A safety scanner looks out through a wide slot in the front skirt of a warehouse vehicle. This part is the slot's floor and carries the scanner, which must stay level.

Origin: the scanner's axis, y forward.
- Skirt: 1.9 mm steel. Its inner face is an arc of 534.1 mm radius about (0, -493), and the slot spans x = ±180.
- Back wall of the slot, 1.9 mm sheet, is welded on top. Its middle line runs along y = -32 to x = ±125, then slants out to (±181, 8).
- Scanner: 0.48 kg. Its body, 80 x 66 mm and 43 mm high, hangs below. Its neck, 56 x 56 mm, passes up through this part. M3 threads at (±34, ±20), screws from above.
- Jolts from floor joints: allow 5 g, 24 N.
- Nothing may rise into the scanning plane.
- 200 a year.

I make the shelf a flat piece of 1.9 mm DC01, the same thickness as the skirt and wall it is welded to, so the weld heats both sides alike. It is laser-cut with no bends, since flatness is what keeps the scanner level.

The front edge follows the skirt's inner arc, so it can be stitched from inside with no gap to fill. It is 380 mm wide, 10 mm past the slot at each end. The rear edge runs at least 4 mm behind the back wall all along, which gives a ledge to weld on.

The neck passes through a window of 57 x 60 mm with 4 mm corners. It leaves 11 mm of sheet in front and 7 mm behind.

Four 3.4 mm holes take the scanner's screws. The body is drawn up against the underside, so it stiffens the sheet round the window, and 24 N is little for it.

CAD program (build123d, mm):

```python
"""Scanner shelf. The origin is the vehicle's middle, 403 mm behind the scanner's axis; the underside is z = 0."""

import math
from build123d import *

SKIRT_T = 1.9
CLEAR = {3: 3.4, 4: 4.5, 5: 5.5, 6: 6.6, 8: 9.0}  # ISO 273 medium
HALF_W, HALF_L, END_R, CORNER_R = 325, 450, 540, 40
LINK = 4  # flat between the end's arch and the corner, for the rolls
END_C = HALF_L - END_R
END_ANGLE = math.degrees(math.asin((HALF_W - CORNER_R) / math.hypot(END_R - CORNER_R, LINK)) - math.atan2(LINK, END_R - CORNER_R))
CORNER_C = (HALF_W - CORNER_R, END_C + (END_R - CORNER_R) * math.cos(math.radians(END_ANGLE)) - LINK * math.sin(math.radians(END_ANGLE)))
SKIRT_IN = 4
SLOT_X = 180
SLOT_BACK, SLOT_BACK_X = 372, 125
SCANNER_Y = 403
SCANNER_WINDOW = (57, 60)
SCANNER_HOLES = [(x, y) for x in (-34, 34) for y in (-20, 20)]
UP = (0, 0, 1)
HANGING = (Align.CENTER, Align.CENTER, Align.MAX)


def polar(r, angle, centre=(0, 0)):
    return (centre[0] + r * math.cos(math.radians(angle)), centre[1] + r * math.sin(math.radians(angle)))


def about(place, holes):
    """A unit's fixing holes where it stands: place is x, y and, if it is turned, an angle."""
    turn = place[2] if len(place) > 2 else 0
    return [polar(math.hypot(x, y), turn + math.degrees(math.atan2(y, x)), place) for x, y in holes]


def facing(point, way):
    return Location(Plane(point, z_dir=way))


def on(z, points, way=UP):
    return [facing((x, y, z), way) for x, y in points]


def drilled(places, d, deep):
    with Locations(*places):
        Cylinder(d / 2, deep, align=HANGING, mode=Mode.SUBTRACT)


def outline(points, radius=0):
    with BuildSketch() as sketch:
        with BuildLine():
            if radius:
                FilletPolyline(*points, radius=radius, close=True)
            else:
                Polyline(*points, close=True)
        make_face()
    return sketch.sketch


def symmetric(half):
    return [*half, *[(-x, y) for x, y in reversed(half)]]


def arch(inset, angle):
    """A point of the front arch, so many degrees to the right of its middle."""
    return polar(END_R - inset, 90 - angle, (0, END_C))


def corner(inset, angle):
    return polar(CORNER_R - inset, 90 - angle, CORNER_C)


def arch_angle(x):
    return math.degrees(math.asin(x / (END_R - SKIRT_IN)))


def end_line(inset, from_y):
    """The body's front outline from flank to flank."""
    with BuildLine() as line:
        Line((HALF_W - inset, from_y), corner(inset, 90))
        ThreePointArc(corner(inset, 90), corner(inset, 60), corner(inset, END_ANGLE))
        Line(corner(inset, END_ANGLE), arch(inset, END_ANGLE))
        mirror(about=Plane.YZ)
        ThreePointArc(arch(inset, END_ANGLE), arch(inset, 0), arch(inset, -END_ANGLE))
    return Wire(line.edges())


def end_plan(inset, from_y=0):
    line = end_line(inset, from_y)
    with BuildSketch() as sketch:
        with BuildLine():
            add(line)
            Line((HALF_W - inset, from_y), (inset - HALF_W, from_y))
        make_face()
    return sketch.sketch


SLOT_WING = arch(SKIRT_IN + SKIRT_T + 1.2, arch_angle(SLOT_X + 2))


def slot_sheet():
    """The outline of the floor and the roof of the scanner's slot."""
    inside = end_plan(SKIRT_IN + SKIRT_T)
    with BuildSketch() as sheet:
        add(outline(symmetric([(SLOT_BACK_X + 4, SLOT_BACK - 6), (SLOT_WING[0] + 9, SLOT_WING[1] - 5), (SLOT_WING[0] + 9, HALF_L)])))
        add(inside, mode=Mode.INTERSECT)
    return sheet.sketch


sheet = slot_sheet()
with BuildPart() as shelf:
    with BuildSketch():
        add(sheet)
        with Locations((0, SCANNER_Y)):
            RectangleRounded(*SCANNER_WINDOW, 4, mode=Mode.SUBTRACT)
    extrude(amount=SKIRT_T, dir=UP)
    drilled(on(SKIRT_T, about((0, SCANNER_Y), SCANNER_HOLES)), CLEAR[3], SKIRT_T)

result = shelf.part
```
